- Closes the starboard end of a boat's welded electronics housing, from the power box at its foot to the roof. 200 a year.
- Datum: where the box's front wall meets the top of its foot flange, on which this end stands; points are (aft, up). The end's inner face is 289 from the centreline.
- Front sheets: (-57, 457), (-171, 224), (-156, 190), (0, 190), (0, 0).
- Back sheets: (126, 457), (51, 304), (128, 253), (91, 138), (180, 138), (180, 0).
- Above 400 up, both sheets slope inward, to 224 from the centreline at 457. A camera head stands in the middle, its flank 130 out.
- A moulded leg lies on the outside, with M6 threads at (-119, 172), (-14, 172) and (-66, 149).
- Side lamp: 16 mm barrel at (-13, 367).
- Antenna: 16 mm barrel through the roof, 42 aft and 190 out, 604 tall.
- Rain and hosing.

Roof and side could be separate sheets, but then a seam would run along the shoulder, right where water lands. I fold both from one 2 mm sheet of 5052: up the side, over the sloping shoulder and in across the roof to the head. The two bends have a 24 mm inside radius. The same sheet runs down past the power box, so one laser-cut outline lines up all the front and back sheets for welding.

The leg's threads lie below the housing's underside, where there would be no metal. I let the side hang down there as a cheek, to 135 up, which leaves 14 mm from the lowest screw's centre to the edge. The cheek then slopes down to meet the box's front wall at 110. Three 6.6 mm holes take the leg's screws from the inner side.

Lamp and antenna get 16.3 mm holes for their barrels. The welded housing is powder coated.

CAD program (build123d, mm):

```python
"""Bridge starboard end. x to port from the boat's centreline, y aft, z up; the brief's datum lies at y = -306, z = 468."""

import math
from build123d import *

UP = (0, 0, 1)
AFT = (0, 1, 0)
HANDS = (1, -1)  # port, starboard
SHEET, PLATE = 2, 3  # skins; the box's foot flange
PLINTH = 453
BRIDGE_X, BRIDGE_TOP, BRIDGE_BEVEL, BRIDGE_RAKE, SHOULDER_RADIUS = 289, 925, (224, 868), 0.49, 24
BRIDGE_FRONT, BRIDGE_BACK, BRIDGE_CHIN = -363, -180, 692
BRIDGE_LEDGE = [(-255, 772), (-178, 721), (-215, 608.7)]
BOX_FRONT, BOX_BACK, BOX_TOP = -306, -126, 606
BRIDGE_UNDERSIDE, BRIDGE_CHEEK = (-462, 658), [(-430, 603), (-365, 603), (BOX_FRONT, 578)]
TRAY_T = 4
TRAY_GASKET = 4
TRAY_TOP = PLINTH + TRAY_GASKET + TRAY_T
BOX_FOOT = TRAY_TOP + TRAY_GASKET + PLATE
LEG_BOLTS = [(-425, 640), (-320, 640), (-372, 617)]  # under the chin
LAMP_AT = (-319, 835)
ANTENNA_AT = (190, -264)
HEAD_BELT = 969
HEAD_FLOOR = 897
HEAD_X = 140
HEAD_FLOOR_X = 119


def at(x, y, z, way=UP, across=None):
    """A place whose z points along way."""
    return Location(Plane((x, y, z), x_dir=across, z_dir=way))


def front_y(z):
    return BRIDGE_FRONT - BRIDGE_RAKE * (BRIDGE_TOP - z)


def rear_y(z):
    return BRIDGE_BACK - BRIDGE_RAKE * (BRIDGE_TOP - z)


def cheek_x(z):
    """The head's lower flank."""
    return HEAD_FLOOR_X + (HEAD_X - HEAD_FLOOR_X) * (z - HEAD_FLOOR) / (HEAD_BELT - HEAD_FLOOR)


LEG_FIXINGS = {hand: [at(hand * (BRIDGE_X + SHEET), y, z, (-hand, 0, 0)) for y, z in LEG_BOLTS] for hand in HANDS}
LAMPS = [at(hand * (BRIDGE_X + SHEET), *LAMP_AT, (hand, 0, 0), AFT) for hand in HANDS]
ANTENNAS = [at(hand * ANTENNA_AT[0], ANTENNA_AT[1], BRIDGE_TOP + SHEET) for hand in HANDS]
TOP = (Align.CENTER, Align.CENTER, Align.MAX)
CLEARANCE = {3: 3.4, 4: 4.5, 5: 5.5, 6: 6.6, 8: 9}
CORNER_GAP = 0.25


def outline(corners, inset=0):
    """A polygon of (u, v) or (u, v, corner radius), drawn inset inside those corners."""
    with BuildSketch(mode=Mode.PRIVATE) as sketch:
        points = [corner[:2] for corner in corners]
        turning = sum(a[0] * b[1] - a[1] * b[0] for a, b in zip(points, points[1:] + points[:1]))
        Polygon(*(points if turning > 0 else points[::-1]), align=None)
        for u, v, *radius in corners:
            if any(radius):
                fillet(sketch.vertices().sort_by_distance((u, v, 0))[0], radius[0])
        if inset:
            offset(amount=-inset)
    return sketch.sketch


def holes(places, diameter, depth=None):
    """Holes in the part being built: to a depth below each place, or through a sheet that lies at it."""
    with Locations(*places):
        Cylinder(diameter / 2, depth or 14, align=TOP if depth else Align.CENTER, mode=Mode.SUBTRACT)


def handed(facet, hand):
    return [(hand * x, *rest) for x, *rest in facet]


def in_plane(plane, point):
    return tuple(plane.to_local_coords(point))[:2]


def folded(facets, thickness, outward, radii=None, raked=False):
    """Bent sheet. Facets are polygons of (x, y, z) or (x, y, z, corner radius) on one face of the sheet, and the metal
    lies on the side of the first that outward names. Each later facet shares an edge with an earlier one: that is
    its bend, with an inside radius of one thickness unless radii gives another for the facet's number.
    A bend ends square, or if raked follows the edges of its two facets."""
    corners = [[Vector(point[:3]) for point in facet] for facet in facets]
    sides = [list(zip(points, points[1:] + points[:1])) for points in corners]
    winding = [sum((a.cross(b) for a, b in edges), Vector()).normalized() for edges in sides]
    normals, bends = [winding[0] * math.copysign(1, winding[0].dot(Vector(outward)))], []
    for child in range(1, len(facets)):
        parent, a, b, same = next((k, a, b, a == c) for k in range(child) for a, b in sides[k] for c, d in sides[child] if (a, b) in ((c, d), (d, c)))
        normals.append(winding[child] * (winding[parent].dot(normals[parent]) * (-1 if same else 1)))
        along = (b - a).normalized()
        into = {parent: winding[parent].cross(along), child: winding[child].cross(along) * (1 if same else -1)}
        radius = (radii or {}).get(child, thickness)
        arm = radius + thickness if into[child].dot(normals[parent]) > 0 else -radius
        angle = normals[parent].get_angle(normals[child])
        bends.append((parent, child, a, b, along, into, arm, angle, abs(arm) * math.tan(math.radians(angle / 2))))
    flats = []
    for k, facet in enumerate(facets):
        plane = Plane(corners[k][0], z_dir=normals[k])
        with BuildSketch(plane, mode=Mode.PRIVATE) as flat:
            add(outline([(*in_plane(plane, p), *point[3:]) for p, point in zip(corners[k], facet)]))
            for a, b in sides[k]:  # room for each bend, and a gap where two flanges close a corner
                setback = next((bend[-1] for bend in bends if (a, b) in (bend[2:4], bend[3:1:-1])), CORNER_GAP)
                if sum((a, b) in edges or (b, a) in edges for edges in sides) == 2:
                    along = (b - a).normalized() * 4 * setback
                    inward = winding[k].cross(along).normalized()
                    add(outline([in_plane(plane, p) for p in (a - along - inward, b + along - inward, b + along + inward * setback, a - along + inward * setback)]), mode=Mode.SUBTRACT)
            for corner in corners[k]:  # a round relief where two bends meet
                setbacks = [bend[-1] for bend in bends if corner in bend[2:4]]
                if len(setbacks) > 1:
                    with Locations(in_plane(plane, corner)):
                        Circle(1.5 * max(setbacks) + thickness / 2, mode=Mode.SUBTRACT)
        flats.append(flat.sketch.face())
    with BuildPart(mode=Mode.PRIVATE) as sheet:
        for flat, normal in zip(flats, normals):
            extrude(flat, amount=thickness, dir=normal)
        for parent, child, a, _, along, into, arm, angle, setback in bends:
            spans = [[(Vector(v) - a).dot(along) for v in flats[k].vertices() if abs((Vector(v) - a).dot(into[k]) - setback) < 1e-4] for k in into]
            reach = (min(map(min, spans)) - thickness, max(map(max, spans)) + thickness) if raked else (max(map(min, spans)), min(map(max, spans)))
            start, end = (a + into[parent] * setback + along * s for s in reach)
            metal = normals[parent] * thickness
            bend = revolve(Face(Wire.make_polygon([start, end, end + metal, start + metal])), Axis(start + normals[parent] * arm, normals[parent].cross(normals[child])), angle,
                           mode=Mode.PRIVATE)
            for pick, inward in ((min, along), (max, -along)) if raked else ():
                near, far = (a + into[k] * setback + along * pick(span) for k, span in zip(into, spans))
                square = (far - near).cross(normals[parent] + normals[child])
                bend = bend.split(Plane(near, z_dir=square * square.dot(inward)))
            add(bend)
    return sheet.part


LEDGE = [(rear_y(BRIDGE_LEDGE[0][1]), BRIDGE_LEDGE[0][1]), *BRIDGE_LEDGE[1:]]
hand = -1

x, z = BRIDGE_BEVEL
knee = [(BRIDGE_X, front_y(z), z), (BRIDGE_X, rear_y(z), z)]
edge = [(x, front_y(BRIDGE_TOP), BRIDGE_TOP), (x, rear_y(BRIDGE_TOP), BRIDGE_TOP)]
inner = cheek_x(BRIDGE_TOP + SHEET) + SHEET + 0.2
profile = [*LEDGE[:2], (LEDGE[2][0], BOX_TOP), (BOX_BACK, BOX_TOP), (BOX_BACK, BOX_FOOT), (BOX_FRONT, BOX_FOOT),
           *BRIDGE_CHEEK[::-1], BRIDGE_UNDERSIDE, (front_y(BRIDGE_CHIN), BRIDGE_CHIN)]
facets = [[*knee, *[(BRIDGE_X, y, z) for y, z in profile]], [*knee, *edge[::-1]], [*edge, *[(inner, y, z) for _, y, z in edge[::-1]]]]
side = HANDS.index(hand)
with BuildPart() as end:
    add(folded([handed(facet, hand) for facet in facets], SHEET, (hand, 0, 0), {1: SHOULDER_RADIUS, 2: SHOULDER_RADIUS}, raked=True))
    holes(LEG_FIXINGS[hand], CLEARANCE[6])
    holes([LAMPS[side], ANTENNAS[side]], 16.3)

result = end.part
```
